Design the free-running front wheel of a child's solar car. All positions are measured outward from the car's middle plane.

- Axle: 2 mm steel wire with its centre 8 mm above the floor. It ends at 22 mm and is knurled to 2.15 mm near the end.
- The child pushes the wheel on by hand, and it then turns with the axle.
- The axle's support has its outer face at 15.0 mm. With the wheel fully on, 0.2 mm must remain to it; the two wheels set the axle's end play.
- A fender plate beside the wheel reaches out to 18.9 mm and must not be rubbed. The hub passes through a slot in it, open below, whose round top is 5 mm across and centred on the axle. The axle can move 0.15 mm off centre in its support.
- Nothing beyond 28 mm.
- Load: 25 N downward when a hand leans on the car.
- It should look like an off-road wheel.
- Quantity: 200,000 a year.

The axle height fixes the diameter at 16 mm. I mould the wheel in ABS, 6 mm wide, with its outer face at 25.5 mm. Its inner rim is then at 19.5 mm, 0.4 mm clear of the fender even when the axle has shifted by 0.2.

The hub runs inward to 15.2 mm. It is 4.5 mm across, which leaves 0.25 mm to the fender's slot, and 0.1 mm when the axle has moved off centre by 0.15. The bore's blind end is at 22 mm, where the axle stops, so pushing the wheel home sets the end play. The bore is six-sided and widens toward its mouth for draft. Three crush ribs at its far end, 0.14 mm tight on the plain wire, grip the knurl.

Tyre and rim are rings about 1 to 1.5 mm thick, joined at the outer face by a web about 2 mm thick. Behind the web a hollow, 3.6 mm deep, parts them, so the tread doesn't sink there; over the thicker web it may still sink slightly. Three spokes, 1.4 × 2.6 mm, join rim and hub. A spoke in line with the 25 N sees 7 MPa direct, plus 24 MPa because the tread's middle lies 1.5 mm outside it. Twenty notches, 0.5 mm deep, make the tread.

The model, in build123d:

```python
"""Front wheel. Its outer face, 25.5 mm from the car's middle plane, lies on z = 0, and +z runs inward to the car."""

import math
from build123d import *

TRACK = 51  # over the rims
TIGHT = 0.2  # how much closer crush ribs usually are than what they grip: twice a moulding's tolerance; this wheel's bore uses KNURL_TIGHT instead
RIB_R, RIB_L, RIB_PLAY = 0.25, 2.4, 0.06  # a crush rib, and the play of the faces between the ribs
KNURL_TIGHT, KNURL_PLAY = 0.14, 0.1  # ribs and faces in a wheel's bore, against the plain axle; its knurl rises to 2.15
LEAD_IN = 0.3
WHEEL_D, WHEEL_W, TREAD_W = 16, 6, 4.6
TREADS, TREAD_GAP, TREAD_DEPTH = 20, 1.2, 0.5
RIM_R, RIM_W = 4.5, 0.75
SPOKES, SPOKE_W, SPOKE_DEPTH = 3, 1.4, 3.2
SPOKE_T = 2.6
CAP_D, CAP_DEPTH = 3.7, 2.4
HUB_D = 4.5
HUB_Y = 15.2
AXLE_L, AXLE_D = 44, 2
UP = (Align.CENTER, Align.CENTER, Align.MIN)


def slope(degrees):
    return math.tan(math.radians(degrees))


def turned(profile):
    """A solid of revolution about Z from corners (r, z)."""
    with BuildPart() as solid:
        with BuildSketch(Plane.XZ):
            with BuildLine():
                Polyline(profile, close=True)
            make_face()
        revolve(axis=Axis.Z)
    return solid.part


def crush_rib(length=RIB_L):
    """It ends on z = 0, and its nose points down"""
    return turned([(0, -length), (RIB_R, 0.5 - length), (RIB_R, 0), (0, 0)])


def ribbed_hole(d, depth, tight=TIGHT, play=RIB_PLAY):
    """A six-sided hole, from z = 0 upward, with three crush ribs at its far end that grip a peg or shaft of d"""
    with BuildPart() as hole:
        for z in (0, depth):
            with BuildSketch(Plane.XY.offset(z)):
                RegularPolygon((d + play) / 2 + (depth - z) * slope(0.6), 6, major_radius=False)
        loft(ruled=True)
        Cone(d / 2 + 1.3 * LEAD_IN, d / 2 - 0.7 * LEAD_IN, 2 * LEAD_IN, align=UP)
        with Locations((0, 0, depth)), PolarLocations((d - tight) / 2 + RIB_R, 3, 30):
            add(crush_rib(), mode=Mode.SUBTRACT)
    return hole.part


hub_y = HUB_Y

r, edge = WHEEL_D / 2, (WHEEL_W - TREAD_W) / 2
hub_end, bore_floor = TRACK / 2 - hub_y, (TRACK - AXLE_L) / 2
with BuildPart() as part:
    ring = [(RIM_R, 0), (RIM_R + RIM_W, 0), (RIM_R + RIM_W + 0.1, 0.55), (RIM_R + RIM_W + 0.35, 0.55), (RIM_R + RIM_W + 0.5, 0.15)]
    tyre = [(r - 0.9, 0.3), (r - 0.1, edge + 0.2), (r, WHEEL_W / 2), (r - 0.1, WHEEL_W - edge), (r - 0.7, WHEEL_W)]
    hollow = [(r - 1.45, WHEEL_W), (r - 1.5, 2.4), (RIM_R + 1.05, 2.4), (RIM_R + 1, WHEEL_W), (RIM_R, WHEEL_W)]
    ledge = [(RIM_R - 0.05, SPOKE_DEPTH + SPOKE_T), (RIM_R - 0.5, SPOKE_DEPTH + SPOKE_T), (RIM_R - 0.5, SPOKE_DEPTH), (RIM_R - 0.1, SPOKE_DEPTH)]
    add(turned([*ring, *tyre, *hollow, *ledge]))
    with BuildSketch():
        with PolarLocations(r, TREADS, 180 / TREADS):
            Trapezoid(TREAD_GAP + 0.5, 2 * TREAD_DEPTH, 70, rotation=90)
    extrude(amount=WHEEL_W, mode=Mode.SUBTRACT)
    with BuildSketch(Plane.XY.offset(SPOKE_DEPTH)):
        with PolarLocations(RIM_R / 2, SPOKES):
            Rectangle(RIM_R - 0.4, SPOKE_W)
    extrude(amount=SPOKE_T)
    add(turned([(0, CAP_DEPTH), (CAP_D / 2 - 0.3, CAP_DEPTH), (CAP_D / 2, CAP_DEPTH + 0.3), (HUB_D / 2, SPOKE_DEPTH + SPOKE_T), (HUB_D / 2 - 0.05, hub_end), (0, hub_end)]))
    with Locations((0, 0, hub_end)):
        add(ribbed_hole(AXLE_D, hub_end - bore_floor, KNURL_TIGHT, KNURL_PLAY), rotation=(180, 0, 0), mode=Mode.SUBTRACT)

result = part.part
```
